To change a wafer, the operator draws a loader out by hand with up to 30 N, and may also lean on its front edge with 150 N; what the hand holds must stay below 60 °C, although the door behind is at 150 °C. The handhold, of which 30 a year are needed, bears on the door's plastic cover, 5 mm thick there, with two 4.5 mm holes that are reached from behind. From the point midway between these holes, which lie at y ±32, the cover's face is flat from z −47 to 12, two posts at y 75 to 105 on either side rise to z −7, the deck lies at z −57, and nothing may stand out beyond the frame's end, 45 mm in front of the face.

A full hand has to pull here without feeling the heat, so the grip is a solid PEEK shelf. It is milled from plate, with its threads cut straight into the plastic, so no metal reaches the surface that the hand touches.

It is 160 mm wide and stands out 44 mm, 1 mm short of the frame's end. The flat underside clears the posts by 0.5 mm, and the fingers reach under it between them, with 50 mm down to the deck.

At 13 mm thick it is hardly stressed: 150 N × 39 mm / (160 × 13² / 6) = 1.3 MPa. The screws work harder, as they sit only 6.5 mm above the lower edge on which the grip tips: 150 × 44 / 6.5 = 1,015 N, or about 510 N each. M4 threads 13 mm deep take a screw 11 mm in, which gives 510 / (π × 4 × 11 / 2) = 7 MPa.

The upper front edge is rounded by 8 mm for the palm. Radii of 4 mm on top and 12 mm at the sides lead into the foot.

CAD program (build123d, mm):

```python
"""Door grip. Its origin lies on the cover's face, 6.5 mm below the point midway between the holes."""

import itertools
from build123d import *

PITCH = {3: 0.5, 4: 0.7, 5: 0.8, 6: 1, 8: 1.25, 12: 1.75}
TAP_DRILL = {3: 2.5, 4: 3.3, 5: 4.2, 6: 5, 8: 6.8, 12: 10.2}
AXIS_Z = 415
THREAD_L = {"lid": 14, "chamber": 17, "spool": 12, "heat shield": 9, "thermocouple": 12, "thermostat": 8, "inlet flange": 12,
            "showerhead": 7, "chuck": 5.5, "tray": 9.5, "gland plate": 7.5, "door": 9, "grip": 13, "saddle": 13, "dose body": 7,
            "air port": 5.5, "earth": 8, "heater": 9}  # blind threads, by what is screwed there
GRIP_W, GRIP_L, GRIP_T, GRIP_Z = 160, 44, 13, 410.5
GRIP_FOOT, GRIP_R, GRIP_NOSE_R, GRIP_COVE, GRIP_LAND = (2, 14), 12, 8, 4, 1
CUT, MIDDLE = Mode.SUBTRACT, ((0, 0),)


def both(size, about=0):
    return about - size, about + size


def grid(*axes):
    """Every combination of the coordinates; each is a number or several."""
    return list(itertools.product(*[a if isinstance(a, (tuple, list)) else (a,) for a in axes]))


def mirrored(half):
    """The corners of an outline that is symmetric about its first axis."""
    return half + [(c[0], -c[1], *c[2:]) for c in reversed(half)]


GRIP_HOLES = grid(both(32), GRIP_Z + GRIP_T / 2 - AXIS_Z)


def rod(d, z0, z1, at=MIDDLE, on=Plane.XY, mode=Mode.ADD):
    with Locations(*[on.location * Pos(u, v, (z0 + z1) / 2) for u, v in at]):
        Cylinder(d / 2, abs(z1 - z0), mode=mode)


def drill(d, z0, z1, at=MIDDLE, on=Plane.XY):
    rod(d, z0, z1, at, on, CUT)


def tap(d, mouth, end, at=MIDDLE, on=Plane.XY):
    """Blind threads, drilled two pitches deeper than they are tapped."""
    drill(d, mouth, end, at, on)
    drill(TAP_DRILL[d], end, end + 2 * PITCH[d] * (1 if end > mouth else -1), at, on)


def outline(corners, on=Plane.XY):
    """A sketch through corners (u, v) or (u, v, radius)."""
    with BuildSketch(on) as sketch:
        Polygon(*[c[:2] for c in corners], align=None)
        for u, v, radius in (c for c in corners if len(c) == 3):
            fillet(sketch.vertices().sort_by_distance((u, v, 0))[0], radius)
    return sketch.sketch


def prism(corners, z0, z1, on=Plane.XY, mode=Mode.ADD):
    extrude(outline(corners, on.offset(z0)), amount=z1 - z0, dir=on.z_dir, mode=mode)


def grip_outline():
    (foot, flare), half = GRIP_FOOT, GRIP_W / 2
    return mirrored([(0, half + flare), (foot, half + flare), (foot, half, GRIP_R), (GRIP_L, half, GRIP_R)])


root, top = GRIP_LAND + GRIP_COVE, GRIP_T + GRIP_COVE
with BuildPart() as part:
    prism(grip_outline(), 0, top)
    prism([(0, 0), (GRIP_L, 0), (GRIP_L, GRIP_T, GRIP_NOSE_R), (root, GRIP_T), (root, top), (0, top)], *both(GRIP_W), Plane.XZ, Mode.INTERSECT)
    drill(2 * GRIP_COVE, *both(GRIP_W), [(root, top)], Plane.XZ)
    tap(4, 0, THREAD_L["grip"], [(y, GRIP_T / 2) for y, _ in GRIP_HOLES], Plane.YZ)

result = part.part
```
